A 6 mm stainless steel rod hangs the clapper inside a bell and is drawn up against the crown by a nut outside. It needs a shoulder that bears on the crown and keeps the rod from turning while the nut is tightened to 3 N m, because nobody can hold it from inside.

Datum is the roof of a recess in the crown's underside. The recess is 21 mm square with 3 mm corners and 2 mm deep; its roof edge is rounded at 0.5 mm. The rod passes through its centre, in a 6.6 mm hole. Below the roof the rod stays straight for 8 mm and then bends; leave some of that length free for fixing the shoulder to it.

The nut clamps with 2.5 kN. Pulling the clapper sideways puts up to 2.8 N m on the shoulder. It is damp in there. Quantity: 300 a year.

A square in a square recess stops the rod turning without a second tool. At 20 mm across, with 3 mm corners, the shoulder has 0.5 mm of play on each side. That lets it turn only about 4 degrees before it bites. But the rounded roof edge leaves just 20 mm of flat roof, so a sharp upper edge has no clearance there, and rides up on the rounding as soon as the shoulder shifts or turns. That edge therefore has a 0.5 mm chamfer at 45 degrees all round. The 19 mm top that it leaves stays on the flat roof even when the shoulder touches a wall.

It is a flat shape with one hole, so it is laser-cut from 4 mm stainless steel 304 plate. That welds to the rod and resists the damp. The chamfer is milled on afterwards, and faces up when the shoulder is welded. Half the thickness sits in the recess, where 1.5 mm of side below the chamfer meets the walls. The other half stands below, and 4 mm of straight rod remains under it for a weld, away from the bearing face.

The 6.2 mm hole slides over the rod with 0.1 mm all round. In 4 mm of thickness that still lets the shoulder lean almost 3 degrees, or 1 mm across its width, so a jig must hold it square for welding.

The width also resists tipping. With 2.5 kN of clamp and 9.5 mm from centre to chamfer, the shoulder tips over at about 24 N m, far above the 2.8 N m from the clapper.

CAD program (FreeCAD, mm):

```python
"""Collar. The origin is the centre of its underside; its top, at Z = COLLAR_T, bears on the recess's roof."""

import FreeCAD as App
import Part
from FreeCAD import Vector

COLLAR_W, COLLAR_T, COLLAR_R, COLLAR_HOLE = 20, 4, 3, 6.2  # the rod's square shoulder
COLLAR_CHAMFER = 0.5  # round the top, to clear the rounded edge of the recess's roof

collar = Part.makeBox(COLLAR_W, COLLAR_W, COLLAR_T, Vector(-COLLAR_W / 2, -COLLAR_W / 2, 0))
upright_edges = [e for e in collar.Edges if e.BoundBox.ZLength > COLLAR_T / 2]
collar = collar.makeFillet(COLLAR_R, upright_edges)
top = max(collar.Faces, key=lambda f: f.CenterOfMass.z)
collar = collar.makeChamfer(COLLAR_CHAMFER, top.Edges)

result = collar.cut(Part.makeCylinder(COLLAR_HOLE / 2, COLLAR_T + 2, Vector(0, 0, -1)))
Part.show(result)
```
